This part shields a robot's control board from dust, dropped screws and stray wire ends. The board is 150 × 124 × 2 mm, with corners rounded to a radius of 3 mm, and stands 8 mm above a steel floor; components reach 10.4 mm above it. M3 threaded posts lie under free board holes at (0, ±57), measured from the board's middle. Plugs enter from above and need these openings, width × length at their middles: 32 × 16 at (-56, -2), 41 × 14 at (51, -42), 35 × 16 at (-46, 38), 23 × 16 at (-32, -24), 17 × 16 at (-54, 18), 20 × 16 at (-50, -44), 39 × 14 at (8, -42), 43 × 14 at (-3, 42) and 17 × 14 at (30, 42). Walls stand at x = 82.5 and y = -72. Fillet welds with 5 mm legs run along their feet, and a pin's flange, 42 mm across and 3 mm thick, lies on the first wall at y = -34, its middle 37 mm above the floor. 500 a year.

Dust and wire ends also creep in from the side, so the lid is a box whose skirt passes the board's edge and ends 0.5 mm above the floor. It clears the board by 0.5 mm along the sides and by 0.3 mm at the rounded corners. With 2 mm walls it measures 155 × 129 mm outside, which leaves 5 mm to the nearer wall and 2 mm to the pin's flange. The weld at that wall's foot takes up all of the 5 mm: a fillet only 0.5 mm over size touches a skirt with a square edge and holds the lid up. So the skirt's outer lower edge is bevelled all round, by 1.5 mm at 45°. This clears legs of up to 6.5 mm, and keeps the gap at the floor at 0.5 mm against wire ends.

The roof's underside is 12.5 mm above the board, 2 mm over the tallest component.

Two hollow bosses stand on the board at the free holes. Each has a 6.5 mm well that lets the screw's head down to a 2 mm floor, so a short M3 × 8 clamps lid and board to the post without bending the roof.

The nine openings leave webs as narrow as 3 mm. Printed PA12 is tough enough for these, and a changed connector costs only a new file, not a new mould.

CAD program (OpenSCAD, mm):

```openscad
// Control lid. The origin is the middle of the board's top face; the floor lies at z = -10.

$fn = 96;

BOARD_W = 150;
BOARD_L = 124;
BOARD_T = 2;
BOARD_INSET = 5;
STANDOFF = 8;
LID_T = 2;
LID_AIR = 0.5;
LID_ROOM = 12.5;
LID_BOSS_D = 9.5;
LID_WELL_D = 6.5;
LID_BEVEL = 1.5;  // keeps the skirt off the weld at the wall's foot
CONTROL_WINDOWS = [  // x, y, width, length
    [-56, -2, 32, 16],   // J1
    [51, -42, 41, 14],   // J2
    [-46, 38, 35, 16],   // J3
    [-32, -24, 23, 16],  // J4
    [-54, 18, 17, 16],   // J5
    [-50, -44, 20, 16],  // J6
    [8, -42, 39, 14],    // J7
    [-3, 42, 43, 14],    // J8
    [30, 42, 17, 14],    // J9
];
CLEAR_M3 = 3.4;  // ISO 273
SIDES = [1, -1];
BOARD_HOLES = [for (s = SIDES) [0, s * (BOARD_L / 2 - BOARD_INSET)]];

width = BOARD_W + 2 * LID_AIR;
length = BOARD_L + 2 * LID_AIR;
hem = LID_AIR - STANDOFF - BOARD_T;
top = LID_ROOM + LID_T;
eps = 0.01;

module oblong(width, length, radius) {
    offset(r = radius)
        square([width - 2 * radius, length - 2 * radius], center = true);
}

module shell() {
    outer_w = width + 2 * LID_T;
    outer_l = length + 2 * LID_T;
    outer_r = 4 + LID_T;

    difference() {
        hull() {
            translate([0, 0, hem])
                linear_extrude(LID_BEVEL)
                    oblong(outer_w - 2 * LID_BEVEL, outer_l - 2 * LID_BEVEL, outer_r - LID_BEVEL);
            translate([0, 0, hem + LID_BEVEL])
                linear_extrude(top - hem - LID_BEVEL)
                    oblong(outer_w, outer_l, outer_r);
        }
        translate([0, 0, hem - eps])
            linear_extrude(LID_ROOM - hem + eps)
                oblong(width, length, 4);
    }
}

module screw_well() {
    translate([0, 0, -eps])
        cylinder(d = CLEAR_M3 + 0.4, h = top + 2 * eps);
    translate([0, 0, top - LID_ROOM])
        cylinder(d = LID_WELL_D, h = LID_ROOM + eps);
}

module windows() {
    for (w = CONTROL_WINDOWS)
        translate([w[0], w[1], LID_ROOM - eps])
            linear_extrude(LID_T + 2 * eps)
                square([w[2], w[3]], center = true);
}

difference() {
    union() {
        shell();
        for (p = BOARD_HOLES)
            translate(p)
                cylinder(d = LID_BOSS_D, h = LID_ROOM + eps);
    }
    for (p = BOARD_HOLES)
        translate(p)
            screw_well();
    windows();
}
```
